An energy chain brings a cable to a carriage that runs up and down a mast. One end stays put on the mast's left wall, and this bracket holds it there.

Take the midpoint between two M6 rivet nuts in the wall as zero. They are 36 mm apart, one above the other, and their heads stand 1.5 mm proud. The chain's end piece is a flat steel plate, 40 mm wide and 56 mm high, facing forward. That face is 26 mm ahead of zero, and its middle is level with zero and 28 mm out from the wall. It has two 5.5 mm holes at mid-height, 17 and 39 mm from the wall. The chain hangs behind the plate, 8 mm clear of the wall; the rivets that join it to its end piece stand 1 mm proud of its side.

Chain and cable weigh about 1 kg; allow 100 N for a snag. 1,000 a year.

Wall and chain plate stand at right angles, so the bracket is a plain angle with one bend. I use 3 mm S235, laser-cut and bent with a 3 mm inside radius.

The foot lies on the rivet nuts' heads and points backward, behind the chain's plate, because that is where the nuts are. It is 45 mm long overall with two 6.6 mm holes. Resting on the heads it ends 4.5 mm from the wall, which leaves 3.5 mm to the chain and 2.5 mm to its rivets.

The other leg stands out in front of the chain's plate and backs it over its whole width: its edge is 51 mm from the wall, 3 mm past the plate. Two 5.5 mm holes match those in the plate.

Both legs are 62 mm high, a little more than the plate. A snag of 100 N, 28 mm out, bends the upright leg on edge, where it is stiffest, with less than 2 MPa. If it pulls backward, it bends both legs flat: 2,800 N mm on the foot's section through its holes, 48.8 × 3² / 6 = 73 mm³, makes 38 MPa, a sixth of S235's yield strength. Thickness is therefore a matter of handling, not strength.

CAD program (build123d, mm):

```python
"""Fixed chain bracket. Its origin is 26 mm ahead of the brief's zero and 1.5 mm out from the wall; x points forward, y out from the wall and z up."""

from build123d import *

X, Y, Z = Vector(1, 0, 0), Vector(0, 1, 0), Vector(0, 0, 1)
SIDES = (1, -1)
CLEAR = {3: 3.4, 4: 4.5, 5: 5.5, 6: 6.6, 8: 9, 10: 11, 12: 13.5}  # clearance holes, ISO 273
RIVET_HEAD = 1.5
MAST_HALF = 115
BRACKET_T = 3
DRAG_Y = 143
DRAG_W = 40
DRAG_H = 20
DRAG_X = 113
DRAG_FIXED_Z = 1410
DRAG_TONGUE = 56
DRAG_SCREW = 11
DRAG_BRACKET_H, DRAG_BRACKET_LEG, DRAG_BRACKET_SCREW = 62, 42, 18


def peg(d, start, end, mode=Mode.ADD):
    start, end = Vector(start), Vector(end)
    with Locations(Plane((start + end) / 2, z_dir=end - start).location):
        Cylinder(d / 2, (end - start).length, mode=mode)


def bore(d, start, end):
    peg(d, start, end, Mode.SUBTRACT)


def fold(points, t, r, length, plane=Plane.XY):
    """Sheet of thickness t along a centre line, bent with the inside radius r."""
    line = [Vector(p) for p in points]
    ways = [(b - a).normalized() for a, b in zip(line, line[1:])]
    mitres = [Z.cross(a + b) / (1 + a.dot(b)) * t / 2 for a, b in zip(ways[:1] + ways, ways + ways[-1:])]
    with BuildSketch(plane) as section:
        with BuildLine():
            Polyline(*[p + m for p, m in zip(line, mitres)], *[p - m for p, m in zip(line, mitres)][::-1], close=True)
        make_face()
        for p, m, a, b in zip(line[1:], mitres[1:], ways, ways[1:]):
            inward = m if a.cross(b).Z > 0 else -m
            for corner, radius in ((p + inward, r), (p - inward, r + t)):
                fillet(section.vertices().sort_by_distance(corner)[0], radius)
    extrude(section.sketch, amount=length, dir=plane.z_dir)


MAST_SEAT = MAST_HALF + RIVET_HEAD
DRAG_FIXED = Pos(DRAG_X + DRAG_H / 2, MAST_SEAT, DRAG_FIXED_Z + DRAG_TONGUE / 2)
FIXED_SCREWS = [(DRAG_X + DRAG_H / 2 - 26, DRAG_FIXED.position.Z + s * DRAG_BRACKET_SCREW) for s in SIDES]
frame = DRAG_FIXED
back = -1
screws = FIXED_SCREWS

x, reach = -back * BRACKET_T / 2, DRAG_Y + DRAG_W / 2 + 3 - frame.position.Y
with BuildPart() as bracket:
    fold([(back * DRAG_BRACKET_LEG, BRACKET_T / 2), (x, BRACKET_T / 2), (x, reach)], BRACKET_T, BRACKET_T, DRAG_BRACKET_H, Plane.XY.offset(-DRAG_BRACKET_H / 2))
    for sx, sz in screws:
        hole = Vector(sx, frame.position.Y, sz) - frame.position
        bore(CLEAR[6], hole, hole + Y * BRACKET_T)
    for s in SIDES:
        hole = Vector(0, DRAG_Y + s * DRAG_SCREW - frame.position.Y, 0)
        bore(CLEAR[5], hole, hole - X * back * BRACKET_T)

result = bracket.part
```
